- Carries a push-button gas control above a heater's base, and comes out forwards with it for service.
- Datum: base's top face, brick face, and the control's middle.
- Control: 0.9 kg, 82 wide, from 6 to 90 behind the brick, underside 16 above the base. Threaded M4 holes in its underside lie on the middle, 36 and 60 back.
- Buttons are pushed rearward with up to 15 N, 40 above the base.
- On the base stands a small upright plate, 48 wide and 13.5 high, front face 4 behind the brick. It has M4 threads 14 either side of the middle, 7.5 high, and a notch in the middle of its top edge, 11 wide and 3.5 deep.
- The fitter can reach only from the front. Nothing may project more than 1 past the brick face.
- Warm, dry; 3,000 a year.

The control has to be let go from the front, yet its own threads face down. A low table settles both: the control is screwed to it from below on the bench, and the table is screwed to the upright plate through its front wall.

It is 1 mm galvanised steel, laser cut, with two legs and a front folded down. The top is 54 x 81 mm and 16 mm high, which leaves 15 mm beneath for the screw heads. Between the legs there are 52 mm, so it slides over the 48 mm plate. The control's screw heads, 8 mm across and 3.1 mm high, hang down to 11.9 mm above the base, lower than the plate's top edge; they pass through its notch, 1.9 mm above the notch's floor. The front wall stops 1 mm above the base and doesn't drag.

A 15 N push at 40 mm tries to tip the table over its rear edge, 81 mm from the front: 15 x 40 / 81 = 7 N of lift, shared by two M4 screws.

The part in CadQuery (millimetres):

```python
"""Control bracket. Stands on the base, is screwed to the cleat from the front, and slides out with the control."""

import cadquery as cq

T = 1
BEND_R = 1
SET = T + BEND_R  # from an outside corner to the flat
SCREW_HOLE = 4.5
FOOT_H = 12
FLOOR_Z = FOOT_H + T
CONTROL_Z = 24
SADDLE_X, SADDLE_Y, CONTROL_SCREW_Y = 27, (3, 84), (36, 60)
CLEAT_SCREW_X = 14
CLEAT_SCREW_Z = 7.5
BUTTON_Z = 53
SIGNS = (-1, 1)


def block(width, start, end, bottom, top):
    """A block centred on x, from start to end along y."""
    return cq.Workplane("XY", origin=(0, start, bottom)).box(
        width, end - start, top - bottom, centered=(True, False, False)
    )


(front, back), high = SADDLE_Y, BUTTON_Z - CONTROL_Z - FLOOR_Z
side_start = front + SET + T

# Top with the two sides folded down
saddle = (
    block(2 * SADDLE_X, side_start, back, 0, high)
    .edges("|Y and >Z")
    .fillet(SET)
    .cut(block(2 * (SADDLE_X - T), side_start, back, 0, high - T).edges("|Y and >Z").fillet(BEND_R))
)

# Top with the front folded down
flap_width = 2 * (SADDLE_X - SET)
flap = (
    block(flap_width, front, back, T, high)
    .edges("|X and >Z and <Y")
    .fillet(SET)
    .cut(block(flap_width, front + T, back, T, high - T).edges("|X and >Z and <Y").fillet(BEND_R))
)

bracket = (
    saddle.union(flap)
    .copyWorkplane(cq.Workplane("XY", origin=(0, 0, high)))
    .pushPoints([(0, y) for y in CONTROL_SCREW_Y])
    .hole(SCREW_HOLE, 2 * T)
    .copyWorkplane(cq.Workplane("XZ", origin=(0, front, 0)))
    .pushPoints([(s * CLEAT_SCREW_X, CLEAT_SCREW_Z) for s in SIGNS])
    .hole(SCREW_HOLE, 2 * T)
)

result = bracket
```
